A crane fork's load plate, 900 mm long and 8 mm thick, hangs on its rail by two of these, one down each side. That makes 240 a year.

Datum: the load plate's underside as z = 0, mid-length as y = 0. The rail's side track is 16.2 mm high and its floor lies 14 mm from this part's inner face. Ten bought cam followers run in it, with axes at z = -23.2 mm: 16 mm in diameter, with M6 studs 11 mm long, 7 mm of it plain, and nuts 3 mm thick. Ten PTFE guide blocks, 40 mm long, share the track.

The stage slides 500 mm either way, where only y = 50 to 450 mm, or its mirror, is still on the rail. At proof load the innermost followers then carry 725 N per side. A small sensor flag hangs outside at mid-length. The load plate overhangs the outer face by 4.5 mm. Damp store.

Only one half of the part is on the rail at full reach, so the follower pattern is symmetrical: 130, 150, 285, 420 and 440 mm either side of the middle. The innermost pair shares the 725 N, about 360 N each.

The bar is 304, 900 × 42 × 10 mm, sawn, milled and reamed. Each stud sits in an 8 mm reamed land that holds its whole plain shank. The nut lies in a seat 2 mm deep in the outer face and stands 1 mm proud, well inside the load plate's overhang.

Ten M5 threads in the top edge, 95 mm apart, hold the load plate. Pairs of M3 threads, 20 mm apart, take the guide blocks' screws.

Two more M3 threads at mid-length carry the flag. Both bars have them, so one piece, turned end for end, serves either side.

The model, in build123d:

```python
"""Side bar. The left bar, its inner face at x = 0 and its top at z = 0; turned half round it is the right one."""

from build123d import *

LENGTH = 900  # like the load plate and the rail
PITCH = {3: 0.5, 4: 0.7, 5: 0.8, 6: 1, 8: 1.25}
TAP_DRILL = {3: 2.5, 4: 3.3, 5: 4.2, 6: 5, 8: 6.8}
CHIP_ROOM = 1.6  # pitches of drilled hole under a blind thread


def both_ways(*places):
    return sorted(side * p for p in places for side in (-1, 1))


def pair(middle, spacing):
    return [middle - spacing / 2, middle + spacing / 2]


ROLLER_D = 16
STUD_D = 6
STUD_LAND = 8
NUT_SEAT = 14
ROLLER_Z = 79
ROLLER_Y = both_ways(130, 150, 285, 420, 440)
BLOCK_SCREWS = 20
SHOULDER_M = 3
BLOCK_Y = both_ways(100, 180, 255, 315, 390)
BLOCK_SCREW_Y = [y for middle in BLOCK_Y for y in pair(middle, BLOCK_SCREWS)]
RAIL_H = 42
RAIL_Z = 80
TRACK_PLAY = 0.2
TRACK_TOP = ROLLER_Z + ROLLER_D / 2 - RAIL_Z
TRACK_LOW = TRACK_TOP - ROLLER_D - TRACK_PLAY
SCREW_Y = [95 * (k - 4.5) for k in range(10)]  # the load plate's screws
TOP_Z = RAIL_Z + RAIL_H / 2 + 1  # underside
BAR_T, BAR_H = 10, 42
BAR_ROLLER_Z = RAIL_Z + TRACK_LOW + ROLLER_D / 2 - TOP_Z
BAR_THREAD = 10
FLAG_Z = 56
FLAG_SCREW_Z = [12, 19]
FLAG_SCREWS = [(0, FLAG_Z + z - TOP_Z) for z in FLAG_SCREW_Z]


def on(face, level, points):
    """Places on a face that looks along "+X", "-Z" and so on; the points give the other two coordinates in x, y, z order."""
    k = "XYZ".index(face[1])
    normal = [0, 0, 0]
    normal[k] = int(face[0] + "1")
    along = (1, 0, 0) if k == 1 else (0, 1, 0)
    return [Plane((*p[:k], level, *p[k:]), x_dir=along, z_dir=tuple(normal)).location for p in points]


def block(x, y, z, mode=Mode.ADD):
    """A block between two values on each axis."""
    with Locations((sum(x) / 2, sum(y) / 2, sum(z) / 2)):
        Box(abs(x[1] - x[0]), abs(y[1] - y[0]), abs(z[1] - z[0]), mode=mode)


def drilled(places, d, depth):
    with Locations(places):
        Hole(d / 2, depth)


def tapped(places, m, depth, blind=False):
    drilled(places, m, depth)
    if blind:
        drilled(places, TAP_DRILL[m], depth + CHIP_ROOM * PITCH[m])


def roller_row(face, level, z, thickness):
    """Stud holes with their nut seats, and the guide blocks' threads, from the face that the nuts lie in."""
    with Locations(on(face, level, [(y, z) for y in ROLLER_Y])):
        CounterBoreHole(STUD_D / 2, NUT_SEAT / 2, thickness - STUD_LAND, thickness)
    tapped(on(face, level, [(y, z) for y in BLOCK_SCREW_Y]), SHOULDER_M, thickness)


with BuildPart() as bar:
    block((0, -BAR_T), pair(0, LENGTH), (0, -BAR_H))
    roller_row("-X", -BAR_T, BAR_ROLLER_Z, BAR_T)
    tapped(on("+Z", 0, [(-BAR_T / 2, y) for y in SCREW_Y]), 5, BAR_THREAD, blind=True)
    tapped(on("-X", -BAR_T, FLAG_SCREWS), 3, BAR_T)

result = bar.part
```
